We need the short shaft that carries a bevel pinion and takes its torque from a gearmotor, two per crawler, 600 a year. z = 0 is where its axis passes the driven axle; z grows toward the motor.

- A 695 bearing (5 mm bore, 4 wide) sits at z = −26 to −22, and a 6800 (10 mm bore, 5 wide) at 17 to 22. Their outer rings slide in the case.
- The pinion has a 6 mm hexagon bore. Its hub runs from 10.8 to 17, and it goes on from the far end.
- The motor's 6 mm shaft, with a flat 2.5 mm from its axis, reaches in to z = 20. The motor's pilot boss starts at 28.
- The axle's end face stands 3.5 mm from our axis at z = 0.

Peak torque is 2.25 N m at 72 rpm. The teeth push with 350 N at z = 12.8. The motor's bearings must carry none of that. The space is dry, with grease at the teeth.

The order of fitting sets the shape: the shaft grows from the far end to the motor, so pinion and small bearing both go on from the thin end. It is turned from 42CrMo4 in two lengths, each held close to the collet, as the thin part is slender.

The waist is 5.9 mm. It passes through the pinion's hexagon and clears the axle's end by 0.55 mm. A milled hexagon, 5.96 across flats, drives the pinion against a shoulder at z = 17. In the hexagon, torsion is about 55 MPa, and bending under the teeth about 90.

Both bearing seats are ground for a press fit, since the outer rings are the ones that slide.

The motor end has a broached D socket, 7.8 mm deep and 6.06 across. With that play the motor's shaft floats and passes only torque. The shaft ends at 27.5, 0.5 mm short of the motor's boss.

The part in build123d (millimetres):

```python
"""Layshaft."""

import math
from dataclasses import dataclass
from build123d import *

Z = Vector(0, 0, 1)
COARSE = {1.6: 0.35, 2: 0.4, 2.5: 0.45, 3: 0.5, 4: 0.7, 5: 0.8, 6: 1}
POINT_ANGLE = 140
SEAT_GRIP = 0.01
RUN = 0.04


def polar(r, angle):
    return r * math.cos(math.radians(angle)), r * math.sin(math.radians(angle))


def polygon(flats, count=6):
    return [polar(flats / 2 / math.cos(math.pi / count), 360 * k / count) for k in range(count)]


@dataclass
class Holes:
    """Like holes: their mouths, the way into the metal, and the depth of the full size.
    kind: drill, tap, ream, bottom (drilled, flat floor), flat (milled, flat floor) or seat (bored H7, flat floor). sink: 90 degree countersink."""
    name: str
    at: list
    way: Vector
    d: float
    depth: float
    kind: str = "drill"
    sink: float = 0
    fine: float = 0

    @property
    def pitch(self):
        return self.fine or COARSE[self.d]

    @property
    def pilot(self):
        """Size and depth of the drilled hole."""
        if self.kind == "tap":
            return round(20 * (self.d - self.pitch)) / 20, self.depth + 2 * self.pitch
        if self.kind == "ream":
            return round(self.d - 0.2, 1), self.depth + 0.6
        return self.d, self.depth


MODULE = 1
AXLE_TEETH = 34
IDLER_TEETH = 50
GEAR_STEP = MODULE * (AXLE_TEETH + IDLER_TEETH) / 2
AXLES = [0, 2 * GEAR_STEP, 4 * GEAR_STEP]
MID_AXLE, WHEELBASE = AXLES[1:]
MOTOR_FACE = 114
PINION_HEX = 6
PINION_BACK = 17
NOSE_D = 5
NOSE_RACE_W = 4
NOSE_AT = -26
TAIL_D = 10
LAYSHAFT_END = MOTOR_FACE - MID_AXLE - 2.5
SOCKET_DEEP = 7.8
MOTOR_FLAT = 2.5
NOSE_GRIP = 0.008  # m5 on the small seat
NOSE_R, TAIL_R = (NOSE_D + NOSE_GRIP) / 2, (TAIL_D + SEAT_GRIP) / 2
LAYSHAFT = [(0, NOSE_AT), (NOSE_R, NOSE_AT, -0.3), (NOSE_R, NOSE_AT + NOSE_RACE_W), (2.95, NOSE_AT + NOSE_RACE_W), (2.95, 10), (3.4, 10.5),
            (3.4, PINION_BACK), (TAIL_R, PINION_BACK, -0.3), (TAIL_R, LAYSHAFT_END, -0.4), (0, LAYSHAFT_END)]
LAYSHAFT_FLATS, MOTOR_SOCKET = (PINION_HEX - RUN, 10, PINION_BACK), [polar(3.03, 33), 3.03, (-3.03, 0), 3.03, polar(3.03, -33)]
SOCKET_PILOT = Holes("pilot for the socket", [(0, 0, LAYSHAFT_END)], -Z, 2 * MOTOR_FLAT, SOCKET_DEEP + 0.4)
SUB = Mode.SUBTRACT
PLAN_VIEW = Plane.XZ  # sections of turned pieces, in x and z


def outline(corners, plane=Plane.XY):
    """A sketch through corners (x, y). A third number rounds the corner, or chamfers it if negative; a lone number is the radius of an arc to the next corner."""
    with BuildSketch(plane) as sketch:
        with BuildLine():
            last, radius = corners[0][:2], 0
            for corner in [*corners[1:], corners[0]]:
                if not isinstance(corner, tuple):
                    radius = corner
                    continue
                RadiusArc(last, corner[:2], -radius) if radius else Line(last, corner[:2])
                last, radius = corner[:2], 0
        make_face()
        for x, y, size in (c for c in corners if isinstance(c, tuple) and len(c) == 3 and c[2]):
            (fillet if size > 0 else chamfer)(sketch.vertices().sort_by_distance((x, y, 0))[0], abs(size))
    return sketch.sketch


def prism(corners, start, end, plane=Plane.XY, mode=Mode.ADD):
    extrude(outline(corners, plane.offset(start)), end - start, dir=plane.z_dir, mode=mode)


def turned(section, mode=Mode.ADD):
    revolve(outline(section, PLAN_VIEW), Axis.Z, mode=mode)


def drill(*sets):
    for holes in sets:
        d, depth = holes.pilot
        point = 0 if holes.kind in ("bottom", "flat", "seat") else d / 2 / math.tan(math.radians(POINT_ANGLE / 2))
        mouth = [(holes.sink / 2, 0), (holes.d / 2, (holes.sink - holes.d) / 2)] if holes.sink else [(holes.d / 2, 0)]
        below = [(d / 2, holes.depth), (d / 2, depth)] if d < holes.d else []
        with BuildPart() as tool:
            turned([(0, 0), *mouth, (holes.d / 2, holes.depth), *below, (0, depth + point)])
        with Locations(*[Plane(at, z_dir=holes.way) for at in holes.at]):
            add(tool.part, mode=SUB)


def flats(across, start, end, count=6):
    """Mills flats all round a turned piece."""
    with BuildSketch(Plane.XY.offset(start)) as waste:
        Circle(across)
        Polygon(*polygon(across, count), align=None, mode=SUB)
    extrude(waste.sketch, end - start, mode=SUB)


with BuildPart() as shaft:
    turned(LAYSHAFT)
    flats(*LAYSHAFT_FLATS)
    drill(SOCKET_PILOT)
    prism(MOTOR_SOCKET, LAYSHAFT_END - SOCKET_DEEP, LAYSHAFT_END, mode=SUB)

result = shaft.part
```
